Closes the right side of a wall robot's welded aluminium hull against rain. Datum: hull centre on the glass; x right, y up the wall, z off the glass.

- It follows the floor's edge through these corners (x, y, radius): (196, ±476, 35), (196, ±198, 75), (405, ±198, 30). End walls meet it at x = 150.
- It stands on the floor at z = 29; a ledge lies on it at z = 166.
- Wheel drives pass at y = ±318, z = 60: a 50 mm spigot and four M5 screws on a 70 mm circle. A straight rail directly inside locates them.
- Grommets for 40 × 56 mm openings sit at y = ±416, z = 94.
- Arms 25 mm square, at z = 44 to 69, leave through the faces at y = ±198, at x = 354 and 24 degrees off y. A cable lies on each.
- A 22 mm stop button sits on the outer face at y = −116, z = 138.
- 150 a year.

One strip of 2 mm 5052-H32 makes the whole side. It is laser-cut flat with all its openings, then rolled round six corners, so no seam falls on a corner. The alloy takes the bends and welds well. The strip is 137 mm high, to fill the space between floor and ledge.

After rolling and welding, its holes can't be trusted to line up with the rail's. So the wheel drives get slots here: 54.3 × 51 mm for the spigot and 9.5 × 6.2 mm for the screws, with 2 mm of play each way along the hull. The rail alone sets the axles.

A slanted arm takes up 25 / cos 24° + 2 × tan 24° = 28.3 mm of the wall's width, so its notch is 31 mm wide. It is open at the bottom and reaches z = 80, which leaves 11 mm above the arm for the cable. Left bare, the notches would let rain in: 15 mm below each arm and 11 mm above it would stay open, and the upper notch faces up the wall. So a 3 mm EPDM patch, 43 × 59 mm, closes each notch. It is cut out for the arm and its 4.3 mm cable, slit from the top edge to go round them once both are in, and glued on outside from the floor's underside (z = 27) to z = 86; its slit is glued shut too. The arm itself is a fork here, open above and below between two 2.5 mm sides, and would still lead rain in. So an EPDM block, 20 mm wide, 25 mm high and 20 mm long, is glued between its sides, against the metal block that fills its root; it reaches out past the patch. Patches and blocks are pieces of their own: the program draws them in place, as `patches` and `blocks`, and its result is the wall alone. A 20 mm tab in the middle of the flank drops into the floor and places the wall for welding.

The part in CadQuery (millimetres):

```python
"""Right wall, and the rubber pieces that close its notches."""

import math
import cadquery as cq

SIDES = (1, -1)  # right and left, or upper and lower
CLEAR = {3: 3.4, 4: 4.5, 5: 5.5, 6: 6.6, 8: 9}
RIM_Z = 168
SHEET = 2
FLOOR_Z = 27
FLOOR_TOP = FLOOR_Z + SHEET
WALL_TOP = RIM_Z - SHEET
HULL_X = 196
HULL_Y = 476
HULL_R = 35
FLANK_X = 405
FLANK_Y = 198
FLANK_R = 30
COVE_R = 75
END_WALL_X = 150
RAIL_X = HULL_X - SHEET
TENON = 20
WHEEL_Y = 318
WHEEL_D = 120
AXLE_Z = WHEEL_D / 2
MOTOR_SPIGOT = 50
MOTOR_PCD = 70
STOP_AT = (-116, 138)
STOP_D = 22

MOTOR_SCREWS = [
    (MOTOR_PCD / 2 * math.cos(math.radians(a)), MOTOR_PCD / 2 * math.sin(math.radians(a)))
    for a in (45, 135, 225, 315)
]
HOSE_WINDOW, HOSE_WINDOW_R, HOSE_WINDOW_AT = (40, 56), 8, (416, 94)
switch = True

# where the bends begin and end
end_x, end_y = HULL_X - HULL_R, HULL_Y - HULL_R
cove_x, cove_y = HULL_X + COVE_R, FLANK_Y + COVE_R
flank_x, flank_y = FLANK_X - FLANK_R, FLANK_Y - FLANK_R

# half of the bent sheet: along the outer face, and back along the inner one
wall = (
    cq.Workplane("XY", origin=(0, 0, FLOOR_TOP))
    .moveTo(END_WALL_X, HULL_Y)
    .lineTo(end_x, HULL_Y)
    .tangentArcPoint((HULL_X, end_y), relative=False)
    .lineTo(HULL_X, cove_y)
    .tangentArcPoint((cove_x, FLANK_Y), relative=False)
    .lineTo(flank_x, FLANK_Y)
    .tangentArcPoint((FLANK_X, flank_y), relative=False)
    .lineTo(FLANK_X, 0)
    .lineTo(FLANK_X - SHEET, 0)
    .lineTo(FLANK_X - SHEET, flank_y)
    .tangentArcPoint((flank_x, FLANK_Y - SHEET), relative=False)
    .lineTo(cove_x, FLANK_Y - SHEET)
    .tangentArcPoint((RAIL_X, cove_y), relative=False)
    .lineTo(RAIL_X, end_y)
    .tangentArcPoint((end_x, HULL_Y - SHEET), relative=False)
    .lineTo(END_WALL_X, HULL_Y - SHEET)
    .close()
    .extrude(WALL_TOP - FLOOR_TOP)
    .mirror("XZ", union=True)
)

tenon = (
    cq.Workplane("XY", origin=(FLANK_X - SHEET / 2, 0, FLOOR_Z))
    .rect(SHEET, TENON)
    .extrude(FLOOR_TOP - FLOOR_Z)
)
wall = wall.union(tenon)

# the straight rail alone locates the drives
play = 2
rail = cq.Workplane("YZ", origin=(RAIL_X, 0, 0))
axles = [(end * WHEEL_Y, AXLE_Z) for end in SIDES]
screws = [(y + u, z + v) for y, z in axles for u, v in MOTOR_SCREWS]
for d, spots in ((MOTOR_SPIGOT + 0.3, axles), (CLEAR[5], screws)):
    wall = wall.cut(rail.pushPoints(spots).slot2D(d + 2 * play, d + 0.7).extrude(SHEET))

windows = (
    rail.pushPoints([(end * HOSE_WINDOW_AT[0], HOSE_WINDOW_AT[1]) for end in SIDES])
    .rect(*HOSE_WINDOW)
    .extrude(SHEET)
    .edges("|X")
    .fillet(HOSE_WINDOW_R)
)
wall = wall.cut(windows)

# outriggers; a glued EPDM patch closes each notch round arm and cable
notches = (
    cq.Workplane("XZ")
    .moveTo((338 + 369) / 2, (FLOOR_Z + 80) / 2)
    .rect(369 - 338, 80 - FLOOR_Z)
    .extrude(FLANK_Y, both=True)
    .edges("|Y and >Z")
    .fillet(4)
)
wall = wall.cut(notches)

if switch:
    stop = (
        cq.Workplane("YZ", origin=(FLANK_X - SHEET, 0, 0))
        .moveTo(*STOP_AT)
        .circle((STOP_D + 0.3) / 2)
        .extrude(SHEET)
    )
    wall = wall.cut(stop)

result = wall  # the rubber pieces are glued on later
```
